When a riddled crate stands upright, necks down, its 504 bottles rest on this part by the caps of the lowest layer: 126 caps, 8.4 kN in all, over about 980 × 938 mm. It closes one end of the crate. The end frame is of tube, 1,064 wide and 1,010 high outside, with side members 35 mm wide, a bottom member of 35 and a top one of 25. Behind it run three upright runners, 30 mm wide, on the middle line and 330 mm to each side. Frame and runners are welded to it. Spilt wine and water must not stand on it. Need: 240 a year.

The runners carry the load, so the sheet only has to span the 300 mm between them. The caps press with 8.4 kN over 0.92 m², or 9.1 kPa. In a 2 mm sheet held at the runners, that makes about 103 MPa and a sag of 1.4 mm. Plain S235 does it, and a flat face lets a cap stand anywhere.

The sheet is 1,044 × 990. So it stops 10 mm short of the frame's outer edges all round, which leaves a ledge for the weld, and still laps on every member. Corners have a radius of 5.

Four 12 mm holes, 176 mm to each side of the middle and 230 above and below it, drain the sheet when it is the crate's floor. They fall between the runners, which leave them open. The caps, 30 mm across, set their height: with the holes at 264 mm above and below the middle, two caps would stand within 6 mm of the centres of the two lower ones and shut both. At 230 mm about 16 mm stays free between a hole and the nearest cap. One laser cut gives outline and holes; paint follows after welding.

The part in OpenSCAD (millimetres):

```openscad
// Back sheet. The first layer's caps rest on it

$fn = 96;

CRADLE_H = 1150;
ANGLE_T = 6;
INNER_H = CRADLE_H - 2 * ANGLE_T;
CRATE_W = 1064;
TOP_TUBE = [25, 35, 2, 4];
SKID = [35, 10];
CRATE_FEET = 86;
BACK_SHEET_T = 2;
DRAIN_D = 12;
DRAIN_X = 176;
DRAIN_Y = 230;                 // keeps the holes clear of the caps
CRATE_BOTTOM = -INNER_H / 2;
FLOOR_UNDER = CRATE_BOTTOM + SKID[1] + CRATE_FEET;
CEILING_Z = 512;
BACK_SHEET_H = CEILING_Z + TOP_TUBE[0] - FLOOR_UNDER;
CORNER_R = 5;

module rounded_rectangle(size, r) {
    offset(r = r)
        square([size[0] - 2 * r, size[1] - 2 * r], center = true);
}

linear_extrude(height = BACK_SHEET_T)
    difference() {
        rounded_rectangle([CRATE_W - 2 * SKID[1], BACK_SHEET_H - 2 * SKID[1]], CORNER_R);
        for (x = [-DRAIN_X, DRAIN_X], y = [-DRAIN_Y, DRAIN_Y])
            translate([x, y])
                circle(d = DRAIN_D);
    }
```
